Inside a small camera drone, this piece roofs the battery bay and carries the flight board; we need 100,000 a year. Measure x from the centreline, y toward the tail from the middle and z from the ground. It rests at z = 19.4 on six body bosses, piloted for 1.7 mm screws, at (±15.5, -19.8), (±21.2, 15) and (±22.1, 60.6). The battery, 38 mm wide with its top at z = 19.2, slides in beneath it from the tail and ends at y = -17.5. The board's underside lies at z = 28, with 2 mm holes at (±15.5, -11) and (±15.5, 15).

Two spring contacts, 5.5 mm wide at x = ±6.5, hang from the board into the bay. The battery pushes each toward the nose with 2 N, and their backs need support at y = -21.8. Beside them, near (±14.2, -22), the pins of two motor plugs reach 2.6 mm below the board and must not touch them. Landings also work the two rear bosses against each other. Every gram counts.

The battery needs a smooth roof along its whole way in, but a full plate would be dead weight. So the plate, 0.9 mm thick, covers only the front, and two runners 3.6 mm high carry the roof back to y = 73. Ramps 2 mm long under their ends let the battery in without catching. A cross rib joins the runners at the rear bosses and makes them a strut between the body's sides.

Four bosses rise to z = 28 for the board. A large opening in the plate saves mass and lets the contacts hang through. Ahead of it stands a wall 1.1 mm thick and 6.2 mm high, on which the contacts' upper ends bear, so the solder does not have to hold their bending alone. Two stays brace the wall, prop the board and stand between the contacts and the plugs' pins.

It is moulded in ABS. The underside is flat apart from the ramps, so the mould parts there, and everything else rises from it.

The part in FreeCAD (millimetres):

```python
"""Deck. Roofs the battery bay, carries the flight board, backs the contacts and is the strut between the body's two rear bosses."""

import math
import FreeCAD as App
import Part
from FreeCAD import Vector

WALL = 0.9
CORE_DRAFT = 0.6
PILOT = 1.3
CLEAR = 1.9
BOSS = 3.8
TIE_Y = 60.6
PACK_HALF = 19
PACK_FRONT = -17.5
OVERTRAVEL = 0.4                                                             # the pack goes in so far past its catch
BAY_HALF = PACK_HALF + 0.25
DECK_Z = 19.4
LEAD_IN = 2
RUNNER_X, RUNNER_END, RUNNER_HIGH = 17, 73, 3.6                              # two runners of the deck roof the bay back to its mouth
DECK_SCREWS = [(15.5, PACK_FRONT - OVERTRAVEL - BOSS / 2), (21.2, 15), (22.1, TIE_Y)]       # the front bosses are the pack's stop
CONTACT_X, CONTACT_T, CONTACT_W = 6.5, 0.35, 5.5
CONTACT_R = 1.2
CONTACT_BENDS = (25, -60)
CONTACT_LEG = 11.8
FLIGHT_Z = 28
FLIGHT_HOLES = [(15.5, -11), (15.5, 15)]
PACK_BOARD_Y = PACK_FRONT + 1.25


def sin(degrees):
    return math.sin(math.radians(degrees))


def cos(degrees):
    return math.cos(math.radians(degrees))


def both(points):
    """Each point and its mirror image across x = 0."""
    return [(side * x, *rest) for x, *rest in points for side in (1, -1)]


def outline(points, symmetric=False):
    """A face through corners (x, y) or (x, y, radius); symmetric: they are the right half."""
    if symmetric:
        points = [*points, *((-x, *rest) for x, *rest in reversed(points))]
    corners = [Vector(p[0], p[1], 0) for p in points]
    ends = []
    for i, corner in enumerate(corners):
        if len(points[i]) < 3:
            ends.append((corner, corner, []))
            continue
        radius = points[i][2]
        back = (corners[i - 1] - corner).normalize()
        ahead = (corners[(i + 1) % len(corners)] - corner).normalize()
        half = back.getAngle(ahead) / 2
        start = corner + back * (radius / math.tan(half))
        end = corner + ahead * (radius / math.tan(half))
        middle = corner + (back + ahead).normalize() * (radius / math.sin(half) - radius)
        ends.append((start, end, [Part.Arc(start, middle, end).toShape()]))
    edges = []
    for i, (start, end, arc) in enumerate(ends):
        edges += [Part.LineSegment(ends[i - 1][1], start).toShape(), *arc]
    return Part.Face(Part.Wire(edges))


def oblong(x0, x1, y0, y1, *radius):
    return [(x0, y0, *radius), (x1, y0, *radius), (x1, y1, *radius), (x0, y1, *radius)]


def slab(face, z0, z1):
    """The face, drawn from z0 up to z1."""
    return face.translated(Vector(0, 0, z0)).extrude(Vector(0, 0, z1 - z0))


def drafted(points, z0, z1, draft):
    """The counter-clockwise polygon at z0, drawn up to z1, narrowing by its draft; inner corners open into cones."""
    rise = Vector(0, 0, z1 - z0)
    inset = (z1 - z0) * math.tan(math.radians(draft))
    corners = [Vector(x, y, z0) for x, y in points]
    inward = []
    for a, b in zip(corners, corners[1:] + corners[:1]):
        way = (b - a).normalize()
        inward.append(Vector(-way.y, way.x, 0))

    faces = [Part.Face(Part.makePolygon(corners + corners[:1]))]
    ends = []
    for i, corner in enumerate(corners):
        before, after = inward[i - 1], inward[i]
        if before.cross(after).z > 0:
            tip = corner + rise + (before + after) * (inset / (1 + before.dot(after)))
            ends.append((tip, tip, []))
        else:
            start = corner + rise + before * inset
            end = corner + rise + after * inset
            middle = corner + rise + (before + after).normalize() * inset
            turn = math.degrees(before.getAngle(after))
            faces.append(Part.LineSegment(corner, start).toShape().revolve(corner, Vector(0, 0, -1), turn))
            ends.append((start, end, [Part.Arc(start, middle, end).toShape()]))

    rim = []
    for i, (start, end, arc) in enumerate(ends):
        last = ends[i - 1][1]
        faces.append(Part.Face(Part.makePolygon([corners[i - 1], corners[i], start, last, corners[i - 1]])))
        rim += [Part.LineSegment(last, start).toShape(), *arc]
    faces.append(Part.Face(Part.Wire(rim)))
    return Part.Solid(Part.Shell(faces))


def bore(x, y, z, deep, d, lead, draft):
    """A hole down from z, with a lead-in at its mouth."""
    down = Vector(0, 0, -1)
    mouth = Part.makeCone(d / 2 + lead, d / 2, lead, Vector(x, y, z), down)
    hole = Part.makeCone(d / 2, d / 2 - deep * sin(draft), deep - lead, Vector(x, y, z - lead), down)
    return mouth.fuse(hole)


def rib(x0, x1, y, z0, z1, thick):
    """A rib along x that is so thick at its free edge, z1."""
    half = thick / 2 + abs(z1 - z0) * sin(0.55)
    return drafted(oblong(x0, x1, y - half, y + half), z0, z1, 0.55)


def pair(*solids):
    """The solids and their mirror images across x = 0."""
    return [s for solid in solids for s in (solid, solid.mirror(Vector(0, 0, 0), Vector(1, 0, 0)))]


def hanging_boss(x, y, z0, z1, deep):
    """A boss that ends at z1, with its pilot hole."""
    end = (BOSS - 0.2) / 2
    tip = Part.makeCone(end + (z1 - z0) * sin(0.6), end, z1 - z0, Vector(x, y, z0))
    return tip.cut(bore(x, y, z1, deep, PILOT + 0.04, 0.2, CORE_DRAFT))


def deck_ramps():
    """Lead-ins for the pack, under the runners' ends and under the deck's rear edge."""
    def ramp(y, long, half):
        section = [(y - long, DECK_Z), (y + 0.5, DECK_Z), (y + 0.5, DECK_Z + 0.6 * long), (y, DECK_Z + 0.6 * long), (y - long, DECK_Z)]
        face = Part.Face(Part.makePolygon([Vector(-half, v, z) for v, z in section]))
        return face.extrude(Vector(2 * half, 0, 0))
    return [ramp(RUNNER_END, LEAD_IN, BAY_HALF), ramp(DECK_SCREWS[1][1] + 3, LEAD_IN / 2, RUNNER_X - 1)]


def contact_back():
    """Where the shank's back lies when the knee touches the pack's pad."""
    lean = CONTACT_BENDS[0]
    return PACK_BOARD_Y - CONTACT_T - (2 * CONTACT_R + CONTACT_T) * (1 - cos(lean)) - CONTACT_LEG * sin(lean)


_, (waist_x, waist_y), (rear_x, rear_y) = DECK_SCREWS
edge, top, back, side = BAY_HALF - 0.5, DECK_Z + WALL, contact_back(), CONTACT_X + CONTACT_W / 2 + 0.2
boss_x, boss_y = FLIGHT_HOLES[0]
plan = [(edge, back - 2.2, 2), (edge, waist_y - 6, 3), (waist_x + 2, waist_y - 2.3, 2), (waist_x + 2, waist_y + 3, 2)]
stay = [(side, back - 1.1), (side + 1.1, back - 1.1), (side + 1.1, back + 1.5), (boss_x - 0.3, boss_y - 1.3), (boss_x - 1.3, boss_y - 0.7), (side, back + 1.8)]

deck = slab(outline(plan, symmetric=True), DECK_Z, top)
deck = deck.cut(slab(outline([(side, back), (side, back + 3), (13.3, boss_y + 1), (13.3, waist_y - 2.5, 3)], symmetric=True), DECK_Z, top))
parts = pair(slab(outline(oblong(RUNNER_X - 0.5, rear_x + 2.1, rear_y - 2.1, rear_y + 2.1, 1)), DECK_Z, top))
parts += [hanging_boss(x, y, top, FLIGHT_Z, 6) for x, y in both(FLIGHT_HOLES)]
parts.append(rib(-RUNNER_X, RUNNER_X, waist_y + 2.4, top, top + 2, 1.1))
parts += pair(drafted(oblong(RUNNER_X - 0.55, RUNNER_X + 0.55, waist_y + 0.5, RUNNER_END), DECK_Z, DECK_Z + RUNNER_HIGH, 0.6))
parts.append(rib(-RUNNER_X - 2.5, RUNNER_X + 2.5, rear_y, DECK_Z, DECK_Z + RUNNER_HIGH, 1))
# the wall that the contacts' shanks bear on, and its stays, which also prop the board and screen the plugs' pins
parts.append(drafted(oblong(-side - 0.5, side + 0.5, back - 1.1, back + 0.03), top, FLIGHT_Z - 1.5, 0.55))
parts += pair(drafted(stay, top, FLIGHT_Z, 0.55))
deck = deck.multiFuse(parts).removeSplitter()
for tool in [*(Part.makeCylinder(CLEAR / 2, WALL, Vector(x, y, DECK_Z)) for x, y in both(DECK_SCREWS)), *deck_ramps()]:
    deck = deck.cut(tool)

result = deck.removeSplitter()
Part.show(result)
```
